This flange carries a cryopump, inlet down, on a customer's gate valve. Measure from the valve's face and the pump's axis.

- Valve: flat JIS VF400 face, 400 mm bore, 520 mm outside, twelve 19 mm holes on a 480 mm circle, the first at 15°.
- Seal: a V430 O-ring, 6 mm cord, 425.5 mm inside when free. It must not drop out when the pump is lifted.
- Vessel: a 304 shell, 406 mm outside and 400 mm inside, its lower edge 16 mm above the face. This joint is permanent and vacuum tight.
- Storage cover: 10 mm thick, on four M8 x 25 countersunk screws from below, on the 480 mm circle at 0, 90, 180 and 270°.

The pump reaches 1e-8 mbar and is warmed to 80 °C. Atmosphere presses it onto the valve with 0.1 MPa x 145,000 mm² = 14.5 kN. We build 300 a year.

The valve sets the 520 mm outside, the 400 mm bore and the twelve holes. The material is 304, like the shell it is welded to. A plasma-cut ring is turned and drilled.

The shell stands in a socket 407 mm across and 4 mm deep, which centres it for welding. Welding would distort a finished seal face, so the face and its groove are turned afterwards.

The groove runs from 430 to 446 mm and is 4.5 mm deep, which squeezes the 6 mm cord by a quarter. Its inner wall stretches the ring by 1%, so the ring grips and stays up in a face that looks down. Vacuum draws it against the same wall.

Four M8 threads for the cover lie midway between valve holes. The cover's screws reach 15 mm into the flange, so they end inside its 20 mm thickness.

CAD program (CadQuery, mm):

```python
"""Inlet flange."""

import cadquery as cq

SQUEEZED = 0.75
SEAT_WIDTH = 1.35
INLET_D = 520
INLET_BORE = 400
INLET_T = 20
INLET_PCD = 480
INLET_HOLE = 19
INLET_RING = 430
INLET_CORD = 6
WALL, SOCKET, SHELL_GAP = 3, 4, 1
SHELL_D = INLET_BORE + 2 * WALL


def seat_d(ring, cord):
    return round(ring + 2 * SEAT_WIDTH * cord, 1)


result = (
    cq.Workplane("XY")
    .circle(INLET_D / 2)
    .extrude(INLET_T)
    .edges("%CIRCLE")
    .chamfer(1)
    .faces(">Z")
    .workplane(origin=(0, 0, 0))
    .cboreHole(INLET_BORE, SHELL_D + SHELL_GAP, SOCKET)
    .faces("<Z")
    .workplane(origin=(0, 0, 0))
    .circle(round(seat_d(INLET_RING, INLET_CORD)) / 2)
    .circle(INLET_RING / 2)
    .cutBlind(-SQUEEZED * INLET_CORD)
    .faces(">Z")
    .workplane(origin=(0, 0, 0))
    .polarArray(INLET_PCD / 2, 15, 360, 12)
    .hole(INLET_HOLE)
    .faces(">Z")
    .workplane(origin=(0, 0, 0))
    .polarArray(INLET_PCD / 2, 0, 360, 4)
    .hole(8)
)
```
